- Core of a micro servo: carries motor, sensor, gear pins and circuit board between two covers. 300,000 a year, dry use; tools without slides.
- Datum: centre of upper joint, Z 0; output toward +X. Lower joint: Z −6. Covers: 13.5 × 6.0 outside, 12.5 × 5.0 inside.
- Motor Ø4 at (−4.15, −0.41), front Z −3, enters from below with a Ø2 pinion.
- Sensor Ø4.5 × 1.7, front Z −2.3; shaft Ø0.7 at (3.55, 0); tab 2.4 wide toward −X.
- Pins Ø0.5 at (0.55, 0) and (−2.29, 0.71), feet Z −2.7.
- Wheels: Ø4.73 on the main pin, at (0.55, 0), underside Z −1.65; Ø3.23 on the other pin, its hub at Z −1.8; Ø4.73 on the sensor shaft, underside Z −0.8, pushing down 10 N.
- Board 8.2 × 4.9 × 0.6, centre X 2.05, top Z −5.6.
- Lower cover's catch: +X end, Z −8.35, 1.7 wide.
- Ø0.8 screws: one threads in at (5.95, −2.15) to Z −2.4; one passes at (−5.95, 2.15).

The case must locate everything from one piece, so a deck at Z −1.8 divides it. Gears sit above, and motor, sensor and board below. Both rooms then draw straight. PA6 flows into the 0.5 walls and bends enough for snaps.

The motor seat is 2.5 deep, with four ribs standing 0.045 into the can, so it grips despite scatter in the bore. The hole above it is Ø2.4, to pass the pinion.

Two hooks hold the sensor. Each is 0.3 thick and 1.72 long and bends 0.23, so it strains 1.5 × 0.3 × 0.23 / 1.72² = 3.5%. Windows in the deck let the tool form their catching faces. Two jaws key the tab.

Under the sensor-shaft gear the deck thickens to 1.25, so the 10 N push bends it with about 21 MPa. Pin holes have no play.

Two corner lips locate the upper cover. Three tabs and a 3.0 long barbed tongue locate and latch the lower one.

The part in build123d (millimetres):

```python
"""Middle case."""

import math
from functools import cache
from build123d import *

FOOT = (Align.CENTER, Align.CENTER, Align.MIN)
HEAD = (Align.CENTER, Align.CENTER, Align.MAX)


def polar(centre, radius, angle):
    return (centre[0] + radius * math.cos(math.radians(angle)), centre[1] + radius * math.sin(math.radians(angle)))


LENGTH, WIDTH, CORNER_R = 13.5, 6.0, 0.3
TOP_H = 5.6
MIDDLE_H = 6.0
WALL, INNER_R = 0.5, 0.15
DRAFT = 0.5
LEAD_IN = 0.1  # chamfer at bores and spigots
END, SIDE = LENGTH / 2, WIDTH / 2
ROOM_END, ROOM_SIDE = END - WALL, SIDE - WALL
SEAM_Z = -MIDDLE_H
PRESS = 0.02
SLIP = 0.02
PLAY = 0.02
GAP = 0.05
CRUSH, CRUSH_RIB_R = 0.045, 0.1  # how far a crush rib stands into what it grips
MESHES = [(0.15, 9, 20), (0.15, 9, 30), (0.15, 10, 30), (0.15, 11, 29), (0.2, 9, 21)]
SHIFT = 0.3
WHEEL_ADDENDUM = 1.05
CENTRES = [m * (pinion + wheel) / 2 for m, pinion, wheel in MESHES]
WHEEL_T = [0.7, 0.6, 0.7, 1.5, 2.15]
GEAR_GAP = 0.25
SEAT_H = 0.15
DECK_Z = -1.8
CEILING_Z = DECK_Z - WALL
LEVELS = [DECK_Z + SEAT_H + sum(WHEEL_T[1:k + 1]) + k * GEAR_GAP for k in range(4)]
WHEEL_Z = [LEVELS[1], *LEVELS]
WHEEL_GAP = 0.18  # from each wheel's tips to the walls
WHEEL_ROOM_R = [m * (wheel / 2 + WHEEL_ADDENDUM - SHIFT) + WHEEL_GAP for m, _, wheel in MESHES]
OUTPUT_INSET, FIRST_PIN_BEARING, MOTOR_BEARING = 3.2, 166, 211
OUTPUT_AT = (END - OUTPUT_INSET, 0.0)
MAIN_PIN_AT = polar(OUTPUT_AT, CENTRES[4], 180)
FIRST_PIN_AT = polar(MAIN_PIN_AT, CENTRES[1], FIRST_PIN_BEARING)
MOTOR_AT = polar(FIRST_PIN_AT, CENTRES[0], MOTOR_BEARING)
AXES = [MOTOR_AT, FIRST_PIN_AT, MAIN_PIN_AT, OUTPUT_AT, MAIN_PIN_AT, OUTPUT_AT]
PIN_D = 0.5
PIN_Z = -2.7
PIN_BOSS_D = 1.2
GEAR_SEAT_D = 1.4
TOP_SCREW_L = 8.0
SCREW_CLEAR_D, SCREW_PILOT_D, SCREW_TIP_ROOM, COLUMN_D, WIDE_COLUMN_D = 0.9, 0.64, 0.6, 1.4, 1.6
TOP_SCREW_AT = (5.95, -2.15)
BOTTOM_SCREW_AT = (-TOP_SCREW_AT[0], -TOP_SCREW_AT[1])
TOP_PILOT_DEPTH = TOP_SCREW_L - TOP_H + SCREW_TIP_ROOM
MOTOR_D = 4.0
MOTOR_Z = -3.0
MOTOR_SEAT_H = 2.5
PINION_HOLE_D = 2.4
POT_D, POT_H, POT_SHAFT_D, POT_FLAT, JAW_L = 4.5, 1.7, 0.7, 0.22, 1.0
POT_TAB_W = 2.4
POT_TAB_R = 3.0
POT_BACK_Z = CEILING_Z - POT_H
HOOK_BEARINGS, HOOK_W, HOOK_T, HOOK_BARB, HOOK_NOSE, HOOK_WINDOW = (45, 225), 0.8, 0.3, 0.25, 0.4, 0.6
HOOK_R, HOOK_Z = POT_D / 2 + SLIP, POT_BACK_Z - SLIP
LIP_T, LIP_H, LIP_L, LIP_PLAY = 0.45, 0.7, 1.15, 0.02
BAND_W, BAND_DEPTH = 3.4, 0.1
TONGUE_W, TONGUE_T, TONGUE_L, BARB, BARB_H = 1.6, 0.3, 3.0, 0.4, 0.55  # it strains under 3% as it latches; a pin through the lower cover's lead notch frees it
TONGUE_Z = SEAM_Z - TONGUE_L
TONGUE_X = END - BAND_DEPTH
BARB_Z = TONGUE_Z + BARB_H
BOARD_L = 8.2
BOARD_W = 4.9
BOARD_T = 0.6
BOARD_X, BOARD_SINK, BOARD_SIDE_PLAY, BOARD_END_PLAY = 2.05, 0.4, 0.15, 0.1  # it lies so deep in a rebate of the middle case
BOARD_Z = SEAM_Z + BOARD_SINK - BOARD_T
RIB_W = 0.6
RIBS = [(-1.0, 0.35), (ROOM_END - RIB_W / 2, 0.5)]  # X, and how far each stands off the side wall
POST_W, TAB_H = 0.5, 0.6
POST_Y = ROOM_SIDE - LIP_PLAY - POST_W / 2
CORNER_POST = (LIP_PLAY + POST_W / 2 - ROOM_END, -POST_Y)
END_STOP_X = BOARD_X - BOARD_L / 2 - BOARD_END_PLAY - POST_W / 2


def level(z):
    return Plane.XY.offset(z)


def rib_outline():
    """The four ribs between which the middle case and the cover hold the board."""
    with BuildSketch() as ribs:
        for x, stand_off in RIBS:
            with Locations((x, 0)):
                with GridLocations(0, 2 * ROOM_SIDE, 1, 2):
                    Rectangle(RIB_W, 2 * stand_off)
    return ribs.sketch


def board_rebate(z):
    """The room for the board's edges, from the seam to height z; its mouth is a lead-in."""
    with BuildPart() as rebate:
        with BuildSketch(Plane.YZ.offset(BOARD_X)):
            edge = BOARD_W / 2 + BOARD_SIDE_PLAY
            wall = [(edge + LEAD_IN, SEAM_Z), (edge, SEAM_Z + math.copysign(2 * LEAD_IN, z - SEAM_Z)), (edge, z)]
            Polygon(*wall, *[(-y, height) for y, height in wall[::-1]], align=None)
        extrude(amount=BOARD_L / 2 + BOARD_END_PLAY - SLIP, both=True)
    return rebate.part


def pot_hook():
    """One of the two hooks behind the potentiometer, on +X of its axis; the back of its nose is bevelled to swing clear of the case."""
    with BuildPart() as hook:
        with BuildSketch(Plane.XZ):
            tip, back = HOOK_R - HOOK_BARB, HOOK_R + HOOK_T
            Polygon((HOOK_R, CEILING_Z), (HOOK_R, HOOK_Z), (tip, HOOK_Z), (tip, HOOK_Z - LEAD_IN), (HOOK_R + GAP, HOOK_Z - HOOK_NOSE),
                    (back - LEAD_IN, HOOK_Z - HOOK_NOSE), (back, HOOK_Z), (back, CEILING_Z), align=None)
        extrude(amount=HOOK_W / 2, both=True)
    return hook.part


@cache
def middle_case_room():
    """The room under the deck, with the seats of motor, potentiometer and board."""
    height = CEILING_Z - SEAM_Z
    with BuildPart() as room:
        with BuildSketch(level(SEAM_Z)):
            RectangleRounded(2 * ROOM_END, 2 * ROOM_SIDE, 1.5 * INNER_R)
        extrude(amount=height, taper=DRAFT)
        fillet(room.faces().sort_by(Axis.Z)[-1].edges(), INNER_R)
        add(board_rebate(BOARD_Z + BOARD_T))
        with BuildSketch(level(BOARD_Z + BOARD_T)):  # the board's seat
            add(rib_outline())
        extrude(amount=CEILING_Z - BOARD_Z - BOARD_T, taper=-DRAFT, mode=Mode.SUBTRACT)
        with BuildSketch(level(SEAM_Z)):  # the board's end stops, a corner post and the long screw's column
            with Locations((END_STOP_X, ROOM_SIDE), (END_STOP_X, -ROOM_SIDE)):
                Rectangle(POST_W, 2 * (POST_W + LIP_PLAY))
            with Locations((-ROOM_END, -ROOM_SIDE)):
                Rectangle(2 * (POST_W + LIP_PLAY), 2 * (POST_W + LIP_PLAY))
            with Locations(BOTTOM_SCREW_AT):
                Circle(SCREW_CLEAR_D / 2 + WALL)
        extrude(amount=height, taper=-DRAFT, mode=Mode.SUBTRACT)
        with BuildSketch(level(MOTOR_Z - MOTOR_SEAT_H)):  # motor seat, filled into its corners
            with Locations(MOTOR_AT):
                Circle(MOTOR_D / 2 + WALL)
            with Locations((END_STOP_X, MOTOR_AT[1])):
                Rectangle(1.5 * MOTOR_D, MOTOR_D, align=(Align.MAX, Align.MAX))
            with Locations((BOTTOM_SCREW_AT[0], 0)):
                Rectangle(COLUMN_D, WIDTH)
        extrude(amount=CEILING_Z - MOTOR_Z + MOTOR_SEAT_H, taper=-DRAFT, mode=Mode.SUBTRACT)
        with BuildSketch(Plane.YZ.offset(OUTPUT_AT[0] - POT_TAB_R)):  # two jaws key the potentiometer's tab
            face, back = (POT_TAB_W + GAP) / 2, POT_TAB_W / 2 + WALL
            Polygon((face, CEILING_Z), (face, POT_BACK_Z + 2 * LEAD_IN), (face + 2 * LEAD_IN, POT_BACK_Z), (back, POT_BACK_Z), (back, CEILING_Z), align=None)
            mirror(about=Plane.YZ)
        extrude(amount=JAW_L / 2, both=True, mode=Mode.SUBTRACT)
        with Locations(*[Location(OUTPUT_AT, bearing) for bearing in HOOK_BEARINGS]):
            add(pot_hook(), mode=Mode.SUBTRACT)
        with Locations((*TOP_SCREW_AT, CEILING_Z)):
            Cylinder(WIDE_COLUMN_D / 2, CEILING_Z + TOP_PILOT_DEPTH + WALL, align=HEAD, mode=Mode.SUBTRACT)
        with Locations((*FIRST_PIN_AT, CEILING_Z), (*MAIN_PIN_AT, CEILING_Z)):
            Cylinder(PIN_BOSS_D / 2, CEILING_Z - MOTOR_Z + GAP, align=HEAD, mode=Mode.SUBTRACT)
        with BuildSketch(level(MOTOR_Z)):  # the motor's bore, with four crush ribs
            with Locations(MOTOR_AT):
                Circle((MOTOR_D - PRESS) / 2)
                with PolarLocations(MOTOR_D / 2 - CRUSH + 3 * CRUSH_RIB_R, 4, 45):
                    Circle(3 * CRUSH_RIB_R, mode=Mode.SUBTRACT)
        extrude(amount=-MOTOR_SEAT_H)
        with Locations((*MOTOR_AT, MOTOR_Z)):
            Cylinder(PINION_HOLE_D / 2, DECK_Z - MOTOR_Z, align=FOOT)
        with Locations((*MOTOR_AT, MOTOR_Z - MOTOR_SEAT_H)):
            Cone(MOTOR_D / 2 + 0.03, MOTOR_D / 2 - 1.5 * CRUSH, 3 * LEAD_IN, align=FOOT)
        with Locations((*OUTPUT_AT, CEILING_Z)):
            Cylinder((POT_SHAFT_D + PLAY) / 2, WALL, align=FOOT)
            Cone(POT_SHAFT_D / 2 + LEAD_IN, (POT_SHAFT_D + PLAY) / 2, LEAD_IN, align=FOOT)
    return room.part


@cache
def middle_case_skin():
    with BuildPart() as case:
        with BuildSketch(level(SEAM_Z)):
            RectangleRounded(LENGTH, WIDTH, CORNER_R)
        extrude(amount=MIDDLE_H, taper=DRAFT)
        with BuildSketch(level(SEAM_Z)):  # the band that the latch's shut-off leaves
            with Locations((TONGUE_X, 0)):
                Rectangle(1, BAND_W, align=(Align.MIN, Align.CENTER))
        extrude(amount=MIDDLE_H, taper=-DRAFT, mode=Mode.SUBTRACT)
        with BuildSketch():  # tray above the gear deck
            Rectangle(2 * (ROOM_END - LIP_PLAY - LIP_T), 2 * (ROOM_SIDE - LIP_PLAY - LIP_T))
            Rectangle(2 * (ROOM_END - LIP_L), 2 * (ROOM_SIDE - GAP))
            Rectangle(2 * (ROOM_END - GAP - BAND_DEPTH), 2 * (ROOM_SIDE - LIP_L))
            for at, radius in zip(AXES[1:3], WHEEL_ROOM_R):
                with Locations(at):
                    Circle(radius)
            with Locations(TOP_SCREW_AT, BOTTOM_SCREW_AT):
                Circle(WIDE_COLUMN_D / 2, mode=Mode.SUBTRACT)
        extrude(amount=DECK_Z, mode=Mode.SUBTRACT)
        step_z = WHEEL_Z[2] - GEAR_GAP
        with Locations(OUTPUT_AT):  # the walls and the screw's boss stand back from the third wheel
            Cylinder(WHEEL_ROOM_R[2], -step_z, align=HEAD, mode=Mode.SUBTRACT)
        with Locations((OUTPUT_AT[0] - POT_FLAT, 0, DECK_Z)):  # a step stiffens the deck, so that thrust doesn't bend it onto the potentiometer
            Box(ROOM_END - OUTPUT_AT[0] + POT_FLAT, 2 * ROOM_SIDE, step_z - DECK_Z, align=(Align.MIN, Align.CENTER, Align.MIN))
        with Locations((*OUTPUT_AT, DECK_Z)):
            Cylinder((POT_SHAFT_D + PLAY) / 2, step_z - DECK_Z, align=FOOT, mode=Mode.SUBTRACT)
        with BuildSketch():  # two corner lips locate the top case
            RectangleRounded(2 * (ROOM_END - LIP_PLAY), 2 * (ROOM_SIDE - LIP_PLAY), 1.5 * INNER_R)
            Rectangle(2 * (ROOM_END - LIP_PLAY - LIP_T), 2 * (ROOM_SIDE - LIP_PLAY - LIP_T), mode=Mode.SUBTRACT)
            Rectangle(2 * (ROOM_END - LIP_L), WIDTH, mode=Mode.SUBTRACT)
            Rectangle(LENGTH, 2 * (ROOM_SIDE - LIP_L), mode=Mode.SUBTRACT)
            with Locations(TOP_SCREW_AT, BOTTOM_SCREW_AT):
                Rectangle(2 * LIP_L, 2 * COLUMN_D, mode=Mode.SUBTRACT)
        extrude(amount=LIP_H)
        chamfer(case.edges().group_by(Axis.Z)[-1].filter_by(lambda e: abs(e.center().X) > ROOM_END - 0.15 or abs(e.center().Y) > ROOM_SIDE - 0.15), LEAD_IN)
        with Locations((*MAIN_PIN_AT, DECK_Z)):  # the seat of the main pin's gear
            Cylinder(GEAR_SEAT_D / 2, SEAT_H, align=FOOT)
        with BuildSketch(level(step_z)):  # the sensor-shaft gear's seat, which takes its push; it is cut back for the wheel on the main pin
            with Locations(OUTPUT_AT):
                Circle(POT_SHAFT_D / 2 + WALL + 0.1)
                Circle((POT_SHAFT_D + PLAY) / 2, mode=Mode.SUBTRACT)
            with Locations((OUTPUT_AT[0] - POT_FLAT, 0)):
                Rectangle(POT_D, POT_D, align=(Align.MAX, Align.CENTER), mode=Mode.SUBTRACT)
        extrude(amount=GEAR_GAP)
        with BuildSketch(level(HOOK_Z)):  # windows in the deck, through which the hooks' barbs are cored
            with Locations(OUTPUT_AT):
                with PolarLocations(HOOK_R, 2, HOOK_BEARINGS[0]):
                    Rectangle(HOOK_WINDOW, HOOK_W + 2 * LEAD_IN, align=(Align.MAX, Align.CENTER))
        extrude(amount=step_z - HOOK_Z, mode=Mode.SUBTRACT)
        with BuildSketch(level(SEAM_Z)):  # the end stops and the post run on as tabs that locate the cover
            with Locations(CORNER_POST):
                RectangleRounded(POST_W, POST_W, 1.4 * INNER_R)
            with Locations((END_STOP_X, POST_Y), (END_STOP_X, -POST_Y)):
                Rectangle(POST_W, POST_W)
        extrude(amount=-TAB_H)
        chamfer(case.edges().group_by(Axis.Z)[0], LEAD_IN)
        with BuildSketch(Plane.XZ):  # latch tongue and barb
            Polygon((TONGUE_X - TONGUE_T, SEAM_Z), (TONGUE_X - TONGUE_T, TONGUE_Z), (TONGUE_X - 0.05, TONGUE_Z), (TONGUE_X + BARB, BARB_Z - 0.05), (TONGUE_X + BARB, BARB_Z), (TONGUE_X, BARB_Z), (TONGUE_X, SEAM_Z), align=None)
        extrude(amount=TONGUE_W / 2, both=True)
        for at, mouth in ((FIRST_PIN_AT, DECK_Z), (MAIN_PIN_AT, WHEEL_Z[1])):  # the pins push into these holes without play, and the top case keeps them in
            with Locations((*at, mouth)):
                Cylinder(PIN_D / 2, mouth - PIN_Z, align=HEAD, mode=Mode.SUBTRACT)
                Cone(PIN_D / 2, PIN_D / 2 + LEAD_IN, LEAD_IN, align=HEAD, mode=Mode.SUBTRACT)
        with Locations(TOP_SCREW_AT):
            Cylinder(SCREW_PILOT_D / 2, TOP_PILOT_DEPTH, align=HEAD, mode=Mode.SUBTRACT)
        with Locations(BOTTOM_SCREW_AT):
            Cylinder(SCREW_CLEAR_D / 2, MIDDLE_H, align=HEAD, mode=Mode.SUBTRACT)
    return case.part


with BuildPart() as case:
    add(middle_case_skin())
    add(middle_case_room(), mode=Mode.SUBTRACT)

result = case.part
```
